Design the cover for the belt drive on a robot's upper arm; it keeps out spatter and fingers, and 400 a year are needed. All sizes are from the arm's flat face and the wrist's bend axis. The face is a band that tapers from 67 mm radius round that axis to 45 mm radius at 408 mm from it. A motor pulley, 42 mm across, stands 22 mm high at 210 mm. Round the bend axis a cable ring, 93 mm across and 51.5 mm high, has a tie 1.1 mm proud of it. M4 threads lie at 49.6 mm beyond the axis, ±34.7 mm, and on the motor's side at 10.5, ±59.6; 145, ±52.5; 295, ±44.5; and 432.7, ±29.5 mm.

What lies under the cover has very different heights, and one tall box would make the arm bulky. So the cover rises in three steps from the face: a 15 mm crown at the far end, a 30 mm hood over motor pulley and belt, and a 60 mm cap over the cable ring.

It is sand cast in A356 over a core, with 4 mm walls and 1.5° of draft. The pulley has 4 mm to the hood's roof. The cap starts at 55 mm outside radius. Its inside, narrowed by the draft, clears the ring by 2.8 mm and the tie by 2.1 mm. A cap of 54 mm would leave the tie about 1.1 mm, which is close for a casting: wall and core together can stray by a millimetre or more, and such a cover would catch on the tie. The fillet at the cap's foot just reaches the nearest spot faces, so their cutter trims its edge.

The flange follows the arm's face and is 7 mm thick, spot faced to 6 mm under the ten screw heads because the cast skin isn't flat. Apart from these spots, only the underside is milled.

CAD program (CadQuery, mm):

```python
"""Belt cover, in the arm's coordinates: the arm's flat face lies at y = 142 and the cover rises toward +y.
The bend axis runs along y at x = 640, z = 0; the motor lies toward smaller x."""

import math
import cadquery as cq

DRAFT = 1.5
SLOPE = math.tan(math.radians(DRAFT))

UPPER_ARM = 640
BEAM_FACE = 142
BEND_AXIS = (UPPER_ARM, 0)
BEAM_OUTLINE = [(232, 0, 45), (*BEND_AXIS, 67)]

FLANGE = 6
WALL = 4
CROWN = [(240, 0, 31), (400, 0, 36)]
CROWN_TOP, CROWN_EDGE = 157, 8
HOOD = [(415, 0, 37), (*BEND_AXIS, 42)]
HOOD_TOP, HOOD_EDGE = 172, 10
CAP = [(*BEND_AXIS, 55)]
CAP_TOP, CAP_EDGE = 202, 10

SCREW_CLEARANCE = 4.5  # M4, ISO 273
SINK_D, SINK_DEPTH = 8, 2


def polar(radius, angle, centre=(0, 0)):
    return centre[0] + radius * math.cos(math.radians(angle)), centre[1] + radius * math.sin(math.radians(angle))


def grown(outline, by):
    return [(a, b, r + by) for a, b, r in outline]


def rim(outline, inset, *angles):
    """Points inside an outline's edge: for each of its circles a list of angles."""
    return [polar(r - inset, angle, (a, b)) for (a, b, r), some in zip(outline, angles) for angle in some]


def at_level(y):
    """A workplane square to y, with x and z as its axes; its normal is -y."""
    return cq.Workplane("XZ", origin=(0, y, 0))


def band(plane, outline):
    """Draws one circle, or a band round two circles that lie in a row along x."""
    if len(outline) == 1:
        a, b, r = outline[0]
        return plane.moveTo(a, b).circle(r)
    (a, b, r), (c, d, s) = outline
    turn = math.degrees(math.acos((r - s) / (c - a)))
    return (
        plane.moveTo(*polar(r, turn, (a, b)))
        .threePointArc(polar(r, 180, (a, b)), polar(r, -turn, (a, b)))
        .lineTo(*polar(s, -turn, (c, d)))
        .threePointArc(polar(s, 0, (c, d)), polar(s, turn, (c, d)))
        .close()
    )


def drafted(outline, start, end, edge, slope=SLOPE):
    """The outline drawn out from start to end, where it is smaller by the draft and has its edge rounded."""
    height = end - start
    foot = band(at_level(start), outline)
    return (
        band(foot.workplane(offset=-height), grown(outline, -height * slope))
        .loft(ruled=True)
        .faces(">Y")
        .edges()
        .fillet(edge)
    )


def dome(outline, top, edge, inset, start):
    return drafted(grown(outline, (BEAM_FACE - start) * SLOPE - inset), start, top - inset, edge - inset)


def belt_cover_skin():
    start, floor_level = BEAM_FACE + 1, BEAM_FACE + FLANGE + 1
    flange = drafted(BEAM_OUTLINE, BEAM_FACE, floor_level, 2)
    # The crown's rounding reaches down to the flange; its wall leans outward, so that it stays below the floor
    crown_foot = grown(CROWN, (BEAM_FACE + start - 2 * floor_level) * SLOPE)
    crown = drafted(crown_foot, start, CROWN_TOP, CROWN_EDGE, -SLOPE)
    hood = dome(HOOD, HOOD_TOP, HOOD_EDGE, 0, start)
    cap = dome(CAP, CAP_TOP, CAP_EDGE, 0, start)
    skin = flange.union(crown).union(hood).union(cap)
    # Round the feet of the domes that stand on the flange
    floor = skin.faces("|Y").filter(lambda f: abs(f.Center().y - floor_level) < 1e-4).val()
    feet = [e for wire in floor.innerWires() for e in wire.Edges()]
    return skin.newObject(feet).fillet(2)


def belt_cover_room():
    crown = dome(CROWN, CROWN_TOP, CROWN_EDGE, WALL, BEAM_FACE)
    hood = dome(HOOD, HOOD_TOP, HOOD_EDGE, WALL, BEAM_FACE)
    cap = dome(CAP, CAP_TOP, CAP_EDGE, WALL, BEAM_FACE)
    return crown.union(hood).union(cap)


SCREWS = rim(BEAM_OUTLINE, 6.5, (130, -130), (35, -35, 100, -100)) + [(345, -44.5), (345, 44.5), (495, -52.5), (495, 52.5)]

holes = at_level(BEAM_FACE).pushPoints(SCREWS).circle(SCREW_CLEARANCE / 2).extrude(-FLANGE)
# from 1 above the flange, to trim the fillet at the cap's foot
sinks = at_level(BEAM_FACE + FLANGE).pushPoints(SCREWS).circle(SINK_D / 2).extrude(-SINK_DEPTH)

result = belt_cover_skin().cut(belt_cover_room()).cut(holes).cut(sinks)
```
